The turret of a tennis ball machine pans 15° to each side by walking its pinion along this toothed piece, which lies on the machine's base. From the turret axis: a fixed spigot of 70 mm stands in the middle; the pinion, 22 teeth of module 1.5, has its axis at radius 72; three 5 mm dowels stand at radius 44, at 60°, 180° and 300° from the pinion's middle position, each in a rubber ring 11.2 mm outside and 4.5 high, and these rings alone keep the piece from turning. A 6 mm pin on the turret, at radius 44 in line with the pinion, must be stopped about 1° past the travel. The turret clears the base by 6 mm; the drive gives 9 N m, 18 at peak, and every shot adds a blow; 3,000 a year.

Centre distance and pinion fix the gear: 2 × 72 / 1.5 − 22 = 74 teeth, on a pitch radius of 55.5 mm. At peak the teeth carry 18 / 0.0555 = 324 N, and about a tenth more for friction. C45 steel, 5 mm thick, takes that and leaves 1 mm under the turret. The blank is laser-cut and then hobbed, with full teeth over about 27° to each side instead of all round.

The bore is 70.2 mm, so the ring floats on the spigot and the rubber can give when a shot kicks the turret. Three holes of 11 mm squeeze the rubber rings lightly. They leave 3.4 mm of steel toward the bore.

The end stop needs no extra piece. A slot 7 mm wide runs 15.5° to each side along its centreline, and the 6 mm pin meets its round end at about 16°. The steel is blackened against rust.

CAD program (build123d, mm):

```python
"""Pan sector."""

import math
from collections import namedtuple
from build123d import *

PAN = 15
PAN_OVERRUN = 1
MODULE, BACKLASH = 1.5, 0.15
PAN_TEETH = 74
PAN_ARC = 5.5
SECTOR_T = 5
BUFFER = (5, 11, 4.5)
BUFFER_R = 44
BUFFER_ANGLES = (0, 120, 240)
SEAT_D = 70
PAN_STOP_R = 44
STOP_D = 6


def polar(radius, degrees):
    return radius * math.cos(math.radians(degrees)), radius * math.sin(math.radians(degrees))


Sheet = namedtuple("Sheet", "thickness face flanges", defaults=[()])


def arc_slot(radius, middle, half, width):
    with BuildSketch() as slot:
        with BuildLine():
            arc = CenterArc((0, 0), radius, middle - half, 2 * half)
        SlotArc(arc, width)
    return slot.sketch


def pierced(face, holes):
    """The face with round holes: (places, diameter)."""
    with BuildSketch() as plate:
        add(face)
        for places, d in holes:
            with Locations(*places):
                Circle(d / 2, mode=Mode.SUBTRACT)
    return plate.sketch


BUFFERS = [polar(BUFFER_R, angle) for angle in BUFFER_ANGLES]


def tip_radius(teeth):
    return MODULE * (teeth + 2) / 2


def tooth_gaps(teeth, numbers):
    """Involute gaps of 20 degrees; gap 0 follows the tooth that lies on +x."""
    pitch = MODULE * teeth / 2
    base, root = polar(pitch, 20)[0], pitch - 1.25 * MODULE
    involute = lambda r: math.sqrt((r / base) ** 2 - 1) - math.acos(base / r)
    half = lambda r: math.degrees(math.pi / 2 / teeth + BACKLASH / 2 / pitch - involute(pitch) + involute(max(r, base)))
    radii = [max(base, root + 0.4 * MODULE), pitch + 0.1 * MODULE, tip_radius(teeth) + 0.2]
    with BuildSketch() as gap:
        with BuildLine():
            for s in (-1, 1):
                flank = ThreePointArc([polar(r, s * half(r)) for r in radii])
                Line(polar(root, s * 0.7 * half(radii[0])), flank @ 0)
            Line([polar(root, s * 0.7 * half(radii[0])) for s in (-1, 1)])
            Polyline(polar(radii[2], -half(radii[2])), (radii[2] + 1, 0), polar(radii[2], half(radii[2])))
        make_face()
    return [Rot(0, 0, (k + 0.5) * 360 / teeth) * gap.sketch for k in numbers]


def sector_blank(teeth, pitches, hub_r):
    tip, angle = tip_radius(teeth), pitches * 360 / teeth
    flare = angle + math.degrees(math.acos(hub_r / tip))
    with BuildSketch() as blank:
        with BuildLine():
            ThreePointArc(polar(tip, -angle), (tip, 0), polar(tip, angle))
            ThreePointArc(polar(hub_r, -flare), (-hub_r, 0), polar(hub_r, flare))
            for s in (-1, 1):
                Line(polar(tip, s * angle), polar(hub_r, s * flare))
        make_face()
    return blank.sketch


PAN_HUB_R = 53.5


def pan_sector_sheet():
    with BuildSketch() as face:
        add(pierced(sector_blank(PAN_TEETH, PAN_ARC, PAN_HUB_R), [([(0, 0)], SEAT_D + 0.2), ([(-x, y) for x, y in BUFFERS], BUFFER[1])]))
        add(arc_slot(PAN_STOP_R, 0, PAN + PAN_OVERRUN - 0.5, STOP_D + 1), mode=Mode.SUBTRACT)
    return Sheet(SECTOR_T, face.sketch)


sheet = pan_sector_sheet()
teeth = PAN_TEETH
pitches = PAN_ARC
hub_r = PAN_HUB_R

tip = tip_radius(teeth)
count = math.ceil(pitches + teeth * (math.acos(hub_r / tip) - math.acos(hub_r / (tip - 2.25 * MODULE))) / math.tau)
with BuildPart() as sector:
    with BuildSketch():
        add(sheet.face)
        add(tooth_gaps(teeth, range(-count, count)), mode=Mode.SUBTRACT)
    extrude(amount=sheet.thickness)

result = sector.part
```
